- Seals a round bearing cover against the side of an oil-filled gearbox, and takes part in setting the bearing's end play.
- The case has a machined round pad with a 52 mm bearing bore in its centre. Three M8 bolts enter it, evenly spaced on a 68 mm circle.
- The bearing's outer face lies 2.5 mm below the pad.
- The cover is 86 across. Its spigot, 51.95 across, reaches 2.6 mm past the cover's face into the bore, and must stop 0.4 mm short of the bearing.
- Splashed gear oil inside, no pressure, since the case is vented. Rain and mud outside.
- Depots replace it whenever a cover comes off.
- Six per gearbox, 1,800 a year.

The end play decides the thickness. The spigot is 2.6 long and the bearing lies 2.5 deep, so bare metal would leave no play at all; the gasket has to lift the cover by 0.4 + 2.6 - 2.5 = 0.5 mm. Gasket card of that thickness seals splashed oil at no pressure, and any depot can cut a spare.

The ring matches the cover at 86 outside. Its bore is 52.4, so no edge hangs into the bearing seat. The three holes are 9 mm, loose enough to drop over M8 bolts, and leave 3.3 mm of card toward the oil and 4.5 toward the outside.

Cut by laser, it needs no die. As it is flat and the same from both faces, it can't be fitted the wrong way round.

CAD program (build123d, mm):

```python
"""Cover gasket."""

from math import atan2, cos, radians, sin, tan
from build123d import *

def polar(radius, angle, centre=(0, 0)):
    return centre[0] + radius * cos(radians(angle)), centre[1] + radius * sin(radians(angle))


def circle_of(count, radius, first=0, centre=(0, 0)):
    return [polar(radius, first + 360 * k / count, centre) for k in range(count)]


def rounded(corners, inset=0):
    """A face from corners (x, y, edge): edge > 0 is a radius, edge < 0 a chamfer. Anticlockwise corners may be inset."""
    runs = []
    for before, here, after in zip(corners[-1:] + corners[:-1], corners, corners[1:] + corners[:1]):
        at, edge = Vector(*here[:2]), here[2] if len(here) > 2 else 0
        come, go = (at - Vector(*before[:2])).normalized(), (Vector(*after[:2]) - at).normalized()
        turn = atan2(come.cross(go).Z, come.dot(go))
        if inset:
            at += Vector(-come.Y - go.Y, come.X + go.X) * (inset / (1 + come.dot(go)))
            edge = max(edge - inset * (1 if turn > 0 else -1), 3)
        leg = edge * tan(abs(turn) / 2) if edge > 0 else -edge
        middle = [at + (go - come).normalized() * (edge / cos(turn / 2) - edge)] if edge > 0 else []
        runs.append([at - come * leg, *middle, at + go * leg])
    edges = []
    for run, following in zip(runs, runs[1:] + runs[:1]):
        if (run[0] - run[-1]).length > 1e-6:
            edges.append(Edge.make_three_point_arc(*run) if len(run) == 3 else Edge.make_line(*run))
        if (run[-1] - following[0]).length > 1e-6:
            edges.append(Edge.make_line(run[-1], following[0]))
    return Face(Wire(edges))


def half_section(steps):
    """The half section of a round piece, from its corners (diameter, z, edge)."""
    return Plane.XZ * rounded([(step[0] / 2, *step[1:]) for step in steps])


def ring(bore, outside, start, end, edge=0.5):
    return [(bore, start, -edge), (outside, start, -edge), (outside, end, -edge), (bore, end, -edge)]


B6205 = (25, 52, 15, 33.6)
GASKET = 0.5
COVER_D = 86
COVER_PCD = 68


def drilled(steps, holes, diameter, *flats):
    """A turned cover or flange with bolt holes, and flats across X."""
    with BuildPart() as piece:
        revolve(half_section(steps), Axis.Z)
        with Locations(*holes):
            Hole(diameter / 2)
        for flat in flats:
            split(bisect_by=Plane.YZ.offset(flat), keep=Keep.BOTTOM if flat > 0 else Keep.TOP)
    return piece.part


result = drilled(ring(B6205[1] + 0.4, COVER_D, 0, GASKET, 0), circle_of(3, COVER_PCD / 2), 9)
```
